Design the housing of a 690 V busbar plug; 30,000 yearly. It passes an 80 N push to four contacts and holds on the cover against 50 N until a flat screwdriver frees it. Room: 36 wide, 55 high.

Datum: front face centre; x right, y rearward, z up; mm.
- Cover: face y 22, 42 high, catch edges y 29.8. T slot 4.2 x 3.0, x 10.2, top z 19.6, 15 deep.
- Contacts: axes (x, z) ±(-13.5, 11.55), ±(-4.5, 3.85). Tails y 10; 4.2 leads run forwards.
- Carrier, from behind: stands on y 1.3. Floor 33.3 x 36.6, rear y 18.8, notched 1.6 wide at x 10.2 to z 16.4. Tube bores, 6.87 high at y 10, reach 4.08 inboard. Barbs 9.4 wide, tips x ±17.55, z ±3, rear faces y 8.9, leaning 20°.
- Markers: 6 x 2 openings, 2.2 x 2.0, pitch 2.8 x 2.6, centre (5.1, 12.4).

The housing must be stiff under the push yet springy where it latches, so I mould it in PA6-GF30 V0, with two side slides for the slits, hooks and side windows.

Each latch plate is 1.4 mm thick at its edges, over a 1.6 mm slit. Its hook is 24.8 mm from the root, so a 1.5 mm lift strains it 0.5%. Ramps run out to a 0.6 mm tip and centre the plug on the cover. A tapered window, a 0.6 mm pad and a bevelled rear edge give the screwdriver its bearing and its way under the plate.

Inside, a trough fills the inboard side of each tube up to y 10 and takes the contact's thrust. The lead's bore narrows from 5.5 to 4.5 mm along it.

The side windows' rear edges lean 20 degrees like the barbs. The tongue for the T slot has a rib that runs on inside to meet the carrier's notch.

The part in build123d (millimetres):

```python
"""Housing."""

from math import radians, tan
from build123d import *

DRAFT = 0.5  # on all mouldings, also on the latch plates' outer faces
SLOPE = tan(radians(DRAFT))
LEAD_IN, THIN_LEAD_IN = 0.3, 0.2  # chamfers where pieces find each other
STEP_X, BAR_PITCH = 9, 7.7
POLES = [((i - 1.5) * STEP_X, (1.5 - i) * BAR_PITCH, 0 if i < 2 else 180) for i in range(4)]
WIDTH, HEIGHT, DEPTH, BODY_DEPTH, BEVEL = 36, 45.5, 38, 22, 5
FRONT_WALL, WALL, ROOM_BEVEL, ROOM_R = 1.3, 1.1, 1.7, 0.6
PLATE, SLIT, SLIT_Y, SLIT_R = 1.4, 1.6, 5.2, 0.5
HOOK, CATCH_Y, CREST, RAMP = 1, 30, 1, 5
TIP_LAND = 0.6  # the ramps run out to the plates' tips and lead the plug on
WINDOW_FRONT, WINDOW_REAR, WINDOW_Y = 13, 10.2, 26.5
PRY_L = 3  # a bevel under the window's rear edge lets the screwdriver in
PAD_W, PAD_Y, PAD_L, PAD_H = 10, 11, 7, 0.6  # the pad stays under the hook's crest
TONGUE_X, TONGUE_W, TONGUE_Y = 10.2, 4, 32.5
TONGUE_RIB, TONGUE_H = 1, 2.8  # its rib runs on inside, so that the carrier goes in one way up only
EXIT_D = 5.5
EXIT_NECK = 4.5  # each exit is a long bell mouth that closes in on the lead
EYE_Y, EYE_L, EYE_H, EYE_Z = FRONT_WALL, 8.2, 10, 3
BACK_HOOK = 20  # the side windows' rear edges and the barbs lean, so that a pull draws the barbs in deeper
PANEL_X, PANEL_Z, PANEL_W, PANEL_H, FRAME, FRAME_DEPTH = 5.1, 12.4, 22.6, 9.2, 0.4, 0.3
MARKER_W, MARKER_H, MARKER_RIB, MARKERS = 2.2, 2.0, 0.6, (6, 2)
MARKER_TAPER = 10  # the ribs thicken inward so that they fill
SIGN_X, SIGN_Z, SIGN_R, SIGN_LINE, SIGN_DEPTH = -11.2, -13.7, 6, 0.3, 0.2
CRUSH_X, CRUSH_R, CRUSH_H = 6, 0.6, 0.15  # crush ribs that centre the carrier's floor
TROUGH_X, TROUGH_PLAY = -0.4, 0.08  # troughs that guide the leads and take the thrust of the jaws
JAW_R = 0.7
JAW_H = 5.4
LEAD_D = 4.2
TAIL_Y = 10  # live metal begins one creepage distance behind the front
BEND_X = LEAD_D / 2 - JAW_R  # the lead lies on the web of the contact's jaw, whose bends are centred here
SPRING_T, SPRING_R, SPRING_PLAY = 0.5, 2, 0.05
SPRING_H = JAW_H + 2 * (SPRING_PLAY + SPRING_T)
FLOAT_Z = 0.08
TOWER_Y = BODY_DEPTH - 0.2  # the carrier's tubes end here, inside the rim and clear of the busbar cover


def roof(y, below=0):
    """Height of the upper latch plate's drafted outer face at y, or of a level below it."""
    return HEIGHT / 2 - (DEPTH - y) * SLOPE - below


def across(y):
    """The x, z plane at y; its normal points to the front."""
    return Plane.XZ.offset(-y)


def pole_places():
    return [Location((x, z), turn) for x, z, turn in POLES]


def at_eyes(part):
    """What is drawn for the right side at z = 0, at both side windows."""
    return [Location((0, 0, z), (0, 90 - 90 * side, 0)) * part for side, z in EYES]


def d_shape(left, height, radius):
    """A rectangle from x = left, rounded about BEND_X on the side of the jaw's web."""
    with BuildSketch() as shape:
        with Locations((left, 0)):
            Rectangle(BEND_X + radius - left, height, align=(Align.MIN, Align.CENTER))
        fillet(shape.vertices().group_by(Axis.X)[-1], radius)
    return shape.sketch


def spring_outline(left, play):
    """The backing spring's outline with some play."""
    return d_shape(left, SPRING_H + 2 * play, SPRING_R + SPRING_T + play)


BODY_TOP = PLATE + SLIT
CREST_Z = roof(CATCH_Y, PLATE + HOOK)
ROOM_W, ROOM_H = WIDTH - 2 * WALL, 2 * roof(BODY_DEPTH, BODY_TOP + WALL)
EYES = [(side, side * EYE_Z) for side in (-1, 1)]
CONTACTS = [Location((x, 0, z), (0, turn, 0)) for x, z, turn in POLES]
TONGUE_Z = roof(BODY_DEPTH, BODY_TOP) - 0.1
POCKET_DRAFT = (TOWER_Y - FRONT_WALL) * SLOPE
HANGING = (Align.CENTER, Align.MAX)


def housing_room():
    """The hollow of the body, open to the rear."""
    with BuildPart() as room:
        with BuildSketch(across(BODY_DEPTH)):
            RectangleRounded(ROOM_W, ROOM_H, ROOM_R)
            with GridLocations(2 * CRUSH_X, ROOM_H + 2 * (CRUSH_R - CRUSH_H), 2, 2):
                Circle(CRUSH_R, mode=Mode.SUBTRACT)
        extrude(amount=BODY_DEPTH - FRONT_WALL, taper=DRAFT)
        # the walls follow the bevels
        with BuildSketch(Plane.YZ) as side, Locations((FRONT_WALL, 0)):
            Rectangle(DEPTH, ROOM_H, align=(Align.MIN, Align.CENTER))
            chamfer(side.vertices().group_by(Axis.X)[0], ROOM_BEVEL)
        extrude(amount=WIDTH, both=True, mode=Mode.INTERSECT)
        # the tongue's rib
        with BuildSketch(across(BODY_DEPTH)), Locations((TONGUE_X, TONGUE_Z)):
            Rectangle(TONGUE_RIB, TONGUE_H, align=HANGING)
        extrude(amount=BODY_DEPTH, taper=-DRAFT, mode=Mode.SUBTRACT)
    return room.part


def housing_mouth():
    """The gap between the latch plates behind the body, with the hooks' ramps."""
    ramp_end = CATCH_Y + CREST + RAMP
    with BuildPart() as mouth:
        with BuildSketch(Plane.YZ):
            Polygon((BODY_DEPTH, 0), (DEPTH, 0), (DEPTH, roof(DEPTH, TIP_LAND)), (ramp_end, roof(ramp_end, PLATE)),
                    (CATCH_Y + CREST, CREST_Z), (BODY_DEPTH, CREST_Z), align=None)
            mirror(about=Plane.XZ)
        extrude(amount=WIDTH / 2, both=True)
    return mouth.part


def housing_slit():
    """The right half of the slit under the upper latch plate, up to the hook's catch face."""
    with BuildPart() as slit:
        with BuildSketch(Plane.YZ.offset(WIDTH / 2)) as outline:
            Polygon((SLIT_Y, roof(SLIT_Y, BODY_TOP)), (CATCH_Y, roof(CATCH_Y, BODY_TOP)),
                    (CATCH_Y, roof(CATCH_Y, PLATE)), (SLIT_Y, roof(SLIT_Y, PLATE)), align=None)
            fillet(outline.vertices().sort_by(Axis.X)[:2], SLIT_R)
        extrude(amount=WIDTH / 2, dir=(-1, 0, 0), taper=DRAFT)
    return slit.part


def housing_window():
    """The screwdriver window in the upper latch plate, and its notch in the bevel."""
    end = WINDOW_Y + PRY_L
    with BuildPart() as window:
        with BuildSketch(Plane.YZ):
            Polygon((0, roof(0, BODY_TOP)), (PAD_Y, roof(PAD_Y, BODY_TOP)), (PAD_Y, roof(PAD_Y, BODY_TOP - PAD_H)), (end, roof(end, BODY_TOP - PAD_H)),
                    (WINDOW_Y, roof(WINDOW_Y, TIP_LAND)), (WINDOW_Y, HEIGHT / 2), (0, HEIGHT / 2), align=None)
        extrude(amount=WIDTH / 2, both=True)
        with BuildSketch():
            Polygon((-WINDOW_FRONT / 2, 0), (WINDOW_FRONT / 2, 0), (WINDOW_REAR / 2, end), (-WINDOW_REAR / 2, end), align=None)
        extrude(amount=HEIGHT, mode=Mode.INTERSECT)
    return window.part


def housing_eyes():
    """The side windows for the carrier's barbs."""
    outer, inner, rear = WIDTH / 2, WIDTH / 2 - 2 * WALL, EYE_Y + EYE_L
    with BuildPart() as eye:
        with BuildSketch():
            Polygon((inner, EYE_Y), (outer, EYE_Y), (outer, rear), (inner, rear - 2 * WALL * tan(radians(BACK_HOOK))), align=None)
        extrude(amount=EYE_H / 2, both=True)
    return at_eyes(eye.part)


def housing_exits():
    """The bores of the lead exits, through front wall and troughs."""
    with BuildPart() as exits:
        with Locations(across(0)), Locations(pole_places()):
            Cone(EXIT_NECK / 2, EXIT_D / 2, TAIL_Y - LEAD_IN, align=(Align.CENTER, Align.CENTER, Align.MAX))
    return exits.part


def housing_trough():
    """A post that fills the web's side of a carrier tube, before the exit is cored through it."""
    section = spring_outline(TROUGH_X, FLOAT_Z + POCKET_DRAFT - TROUGH_PLAY)
    with BuildPart() as trough:
        with BuildSketch(across(FRONT_WALL)):
            add(section)
        extrude(amount=FRONT_WALL - TAIL_Y, taper=DRAFT)
        chamfer(trough.edges().group_by(Axis.Y)[-1], LEAD_IN)
        with Locations(across(TAIL_Y)):
            Cone(EXIT_NECK / 2 + LEAD_IN / 2, EXIT_NECK / 2, LEAD_IN, align=(Align.CENTER, Align.CENTER, Align.MIN), mode=Mode.SUBTRACT)
    return trough.part


room, mouth, slit, window = housing_room(), housing_mouth(), housing_slit(), housing_window()
eyes, exits, trough = housing_eyes(), housing_exits(), housing_trough()
with BuildPart() as housing:
    # upper half with its latch plate, then the lower half alike
    with BuildSketch(Plane.YZ):
        Polygon((0, 0), (DEPTH, 0), (DEPTH, roof(DEPTH)), (BEVEL, roof(BEVEL)), (0, roof(BEVEL, BEVEL)), align=None)
    extrude(amount=WIDTH / 2, both=True)
    add([slit, slit.mirror(Plane.YZ), mouth], mode=Mode.SUBTRACT)
    # pad on which the screwdriver bears
    with BuildSketch(Plane.YZ):
        rear = PAD_Y + PAD_L
        Polygon((PAD_Y, roof(PAD_Y, BODY_TOP)), (rear, roof(rear, BODY_TOP)),
                (rear, roof(rear, BODY_TOP - PAD_H)), (PAD_Y, roof(PAD_Y, BODY_TOP - PAD_H)), align=None)
    extrude(amount=PAD_W / 2, both=True)
    add(window, mode=Mode.SUBTRACT)
    mirror(about=Plane.XY)
    add([room, *eyes], mode=Mode.SUBTRACT)
    # lead-in for the carrier's floor and barbs
    with BuildSketch(across(BODY_DEPTH)):
        RectangleRounded(ROOM_W + 2 * LEAD_IN, ROOM_H + 2 * LEAD_IN, ROOM_R + LEAD_IN)
        with Locations((TONGUE_X, TONGUE_Z)):
            Rectangle(TONGUE_W + 2 * LEAD_IN, 2 * TONGUE_H, align=HANGING, mode=Mode.SUBTRACT)
    extrude(amount=3 * LEAD_IN, taper=30, mode=Mode.SUBTRACT)
    # guide tongue
    with BuildSketch(across(BODY_DEPTH)), Locations((TONGUE_X, TONGUE_Z)):
        Rectangle(TONGUE_W, TONGUE_Z - ROOM_H / 2, align=HANGING)
        Rectangle(TONGUE_RIB, TONGUE_H, align=HANGING)
    extrude(amount=BODY_DEPTH - TONGUE_Y, taper=DRAFT)
    chamfer(housing.edges(Select.LAST).group_by(Axis.Y)[-1], THIN_LEAD_IN)
    # lead exits with their troughs
    add([place * trough for place in CONTACTS])
    add(exits, mode=Mode.SUBTRACT)
    # marker openings
    with BuildSketch(across(0)), Locations((PANEL_X, PANEL_Z)), GridLocations(MARKER_W + MARKER_RIB, MARKER_H + MARKER_RIB, *MARKERS):
        Rectangle(MARKER_W, MARKER_H)
    extrude(amount=-FRONT_WALL, taper=MARKER_TAPER, mode=Mode.SUBTRACT)
    # frame of the marker panel
    with BuildSketch(across(0)), Locations((PANEL_X, PANEL_Z)):
        Rectangle(PANEL_W, PANEL_H)
        Rectangle(PANEL_W - 2 * FRAME, PANEL_H - 2 * FRAME, mode=Mode.SUBTRACT)
    extrude(amount=-FRAME_DEPTH, mode=Mode.SUBTRACT)
    # triangle
    with BuildSketch(across(0)), Locations((SIGN_X, SIGN_Z)):
        RegularPolygon(SIGN_R, 3, rotation=90)
        RegularPolygon(SIGN_R - 2 * SIGN_LINE, 3, rotation=90, mode=Mode.SUBTRACT)
    extrude(amount=-SIGN_DEPTH, mode=Mode.SUBTRACT)

result = housing.part
```
